- Makes a folding aircraft arm snap into its two end positions, 111 degrees apart, and press on its stops there.
- It stays still on the frame. A sliding follower turns with the arm and is pushed against it by a spring, with 99 N at both ends; the follower will copy whatever face is chosen here.
- Flight loads try to turn the arm with 0.2 N m. Hold at least half as much again.
- Working face: inside a 7.8 mm bore, round a 2.5 mm pin. The follower can back off about 1 mm.
- Behind the face a rotating barrel's rim, 9.4 across, lies 0.05 mm below the frame's surface; keep clear of it. The pin's head, 4 mm across, pulls from outside and takes the spring's force.
- One 1.6 mm screw in the frame, 12.5 mm from the axis, stops it turning.
- PTFE grease, friction about 0.12. Two per aircraft, 300,000 a year.

Three lobes repeat every 120 degrees, 9 more than the arm's travel. At either stop the follower is therefore still 4.5 degrees up a ramp, and the spring keeps pressing the arm home with no play.

Each lobe lifts 0.8 mm over 16 degrees of turn. At the mean radius of 2.93 mm that is a 44 degree ramp, and with 7 degrees of friction angle it holds 99 x 2.93 x tan 51 = 0.36 N m, against the 0.3 asked for.

That torque puts 0.36 N m / 12.5 mm = 29 N on the screw, through an ear 4.2 mm wide and 1.2 thick. The lobed face is 7.6 mm across, to enter the bore, and a recess takes part of the pin's head.

The ramps slide under load at every fold, so the part is 420 stainless. Lobes and ear together would be slow to mill at this number; metal injection moulding forms them in one piece.

The part in CadQuery (millimetres):

```python
"""Front fixed cam."""

import math
import cadquery as cq

CLEAR = 1.9
FRONT_EAR = 12.5
BARREL_D = 9.4
HINGE_PIN_D = 2.5
CAM_D = 7.6
CAM_LIFT = 0.8
CAM_BASE = 0.3
EAR_T = 1.2
CAM_RAMP = 16  # degrees of turn on a ramp


def polar(radius, degrees):
    return radius * math.cos(math.radians(degrees)), radius * math.sin(math.radians(degrees))


def lobe(count, z0):
    """A face-cam lobe that stands on z0, centred on +x."""
    crest = 180 / count - CAM_RAMP
    stations = [(-crest / 2 - CAM_RAMP * (1 - i / 3), CAM_LIFT * i / 3) for i in range(4)]
    stations += [(0, CAM_LIFT)] + [(-a, h) for a, h in stations[::-1]]
    sections = []
    for a, h in stations:
        inner, outer = polar(2.1, a), polar(CAM_D / 2 - 0.05, a)
        low, high = z0 - 0.3, z0 + h
        corners = [(*inner, low), (*outer, low), (*outer, high), (*inner, high)]
        sections.append(cq.Wire.makePolygon([cq.Vector(*c) for c in corners], close=True))
    return cq.Workplane(obj=cq.Solid.makeLoft(sections, True))


count = 3
ear = FRONT_EAR

cam = (
    cq.Workplane("XY", origin=(0, 0, -0.05))
    .circle(BARREL_D / 2)
    .extrude(-EAR_T)
    .moveTo(ear / 2, 0)
    .slot2D(ear + 4.2, 4.2)
    .extrude(-EAR_T)
    .moveTo(ear, 0)
    .circle(CLEAR / 2)
    .cutBlind(-EAR_T)
)

cam = cam.union(cq.Workplane("XY", origin=(0, 0, -0.1)).circle(CAM_D / 2).extrude(CAM_BASE + 0.1))
for k in range(count):
    cam = cam.union(lobe(count, CAM_BASE).rotate((0, 0, 0), (0, 0, 1), 360 * k / count))

bore = cq.Workplane("XY", origin=(0, 0, -2))
cam = cam.cut(bore.circle((HINGE_PIN_D + 0.1) / 2).extrude(4))
cam = cam.cut(bore.circle(4.2 / 2).extrude(1.3))

result = cam
```
